Please design the housing that carries the gun's air equipment on the side of a painting robot's arm. Datum is the middle of its flat seat: x across the arm, y up, z outward.

The seat is 212 wide and 156 high. It has M6 threads, 11 deep, at (±98, ±68), and tubes come through at its middle. Inside sits a valve block, x −82 to −38, y −37 to 53, 32 high, with tubes looping up to z 62. Its exhaust must get out. On the front go two 0.56 kg regulators at (62, 24) and (−6, 18), each with M5 screws at ±(23, 26) from its centre and tubes entering from behind. A bracket with a 0.8 kg valve has M5 screws at (−67, 0) and (−67, −28). G1/8 fittings go at (16, 63) and (4, −48), a tube passes at (−91, 19), and another G1/8 faces down at x −30, z 34. Solvent and overspray all round. 300 a year, little tooling money.

This is a five-sided box with threads wherever equipment sits. Bent sheet would need an insert at each thread and welded corners. At 300 a year a sand casting in A356 over one core gives walls, posts and thick front in one piece for the price of a pattern.

The tubes reach z 62, so the room inside is 70 deep. The front is 8 mm thick, which gives the M5 screws 1.6 diameters of thread and holds the G1/8 fittings. That makes the box 78 deep. The side walls have 1 degree of draft outside and 3 inside, so they grow from 7 mm above the foot to 8.6 by the front, and a thicker foot runs round the seat.

Four corner posts take the M6 screws. Their heads sit 20 mm above the seat at the bottom of 12 mm wells, so 30 mm screws do and a key reaches them from the front. With 3 degrees of draft outside too, the wells would leave only 1.1 mm of wall at the box's corners by the front, and a sand casting can be that far off. The 1 degree leaves 3.8 mm there. Each regulator has a 25 mm hole behind it for its tubes. The downward port gets a milled flat on the drafted wall. A 6 mm hole in the underside lets the exhaust out. In the top side it would face up, and let solvent and overspray fall in. Only the seat and the front are milled all over.

The part in CadQuery (millimetres):

```python
"""Process box."""

import math
import cadquery as cq


def four(a, b, about=(0, 0)):
    return [(about[0] + i * a, about[1] + j * b) for i, j in ((1, -1), (1, 1), (-1, 1), (-1, -1))]


G_EIGHTH = 9.728
STOCK, DRAFT = 3, 1
PROCESS_HALF = (110, 80)
PROCESS_DEPTH = 78
PROCESS_BOLTS = four(98, 68)
REGULATORS, REGULATOR_SCREWS = [(62, 24), (-6, 18)], [(-23, -26), (23, 26)]
BRACKET_SCREWS = [(-67, 0), (-67, -28)]
PILOT_PORT = (16, 63)
VALVE_PORT = (4, -48)
HOSE_PORT = (-30, 34)
BOX_VENT = (76, 62)
VALVE_FEED = (-91, 19)  # a tube reaches the bracket's valve from behind


def process_outline(by=0):
    """The box's rounded outline, grown by the given amount."""
    return (
        cq.Sketch()
        .rect(2 * (PROCESS_HALF[0] + by), 2 * (PROCESS_HALF[1] + by))
        .vertices()
        .fillet(14 + by)
    )


def pad(outline, z0, z1, draft):
    """Extrudes an outline from z0 up to z1. It narrows by the draft."""
    return cq.Workplane("XY", origin=(0, 0, z0)).placeSketch(outline).extrude(z1 - z0, taper=draft)


skin = (
    pad(process_outline(3), -STOCK, 28, DRAFT)
    .faces(">Z").edges().fillet(2)
    .union(pad(process_outline(), 0, PROCESS_DEPTH + STOCK, DRAFT))  # more would thin the corners outside the screw wells
)

# screw wells, narrowing towards the open side
boss_height = PROCESS_DEPTH + STOCK
boss = cq.Solid.makeCone(14 - boss_height * math.tan(math.radians(2 * DRAFT)), 14, boss_height)
bosses = (
    cq.Workplane("XY", origin=(0, 0, -STOCK))
    .pushPoints(PROCESS_BOLTS)
    .eachpoint(lambda loc: boss.moved(loc), True)
)

core = (
    pad(process_outline(-6), -STOCK, PROCESS_DEPTH - 8, 3)
    .faces(">Z").edges().fillet(3)
    .cut(bosses)
)

part = skin.cut(core).intersect(
    cq.Workplane("XY").box(400, 400, PROCESS_DEPTH, centered=(True, True, False))
)

# holes from the top
part = (
    part.copyWorkplane(cq.Workplane("XY", origin=(0, 0, PROCESS_DEPTH)))
    .pushPoints(PROCESS_BOLTS).cboreHole(6.6, 12, PROCESS_DEPTH - 20)
    .pushPoints([(x + a, y + b) for x, y in REGULATORS for a, b in REGULATOR_SCREWS] + BRACKET_SCREWS).hole(5, 8)
    .pushPoints(REGULATORS).hole(25, 8)
    .pushPoints([PILOT_PORT, VALVE_PORT]).hole(G_EIGHTH, 8)
    .pushPoints([VALVE_FEED]).hole(10, 8)
)

# holes from the lower side
part = (
    part.copyWorkplane(cq.Workplane("XZ", origin=(0, -PROCESS_HALF[1], 0)))
    .pushPoints([BOX_VENT]).hole(6, 11)  # lets the valve block's exhaust out below, where no spray falls in
    .copyWorkplane(cq.Workplane("XZ", origin=(0, -PROCESS_HALF[1] - 3, 0)))
    .pushPoints([HOSE_PORT]).cboreHole(G_EIGHTH, 18, 6, 12)
)

result = part
```
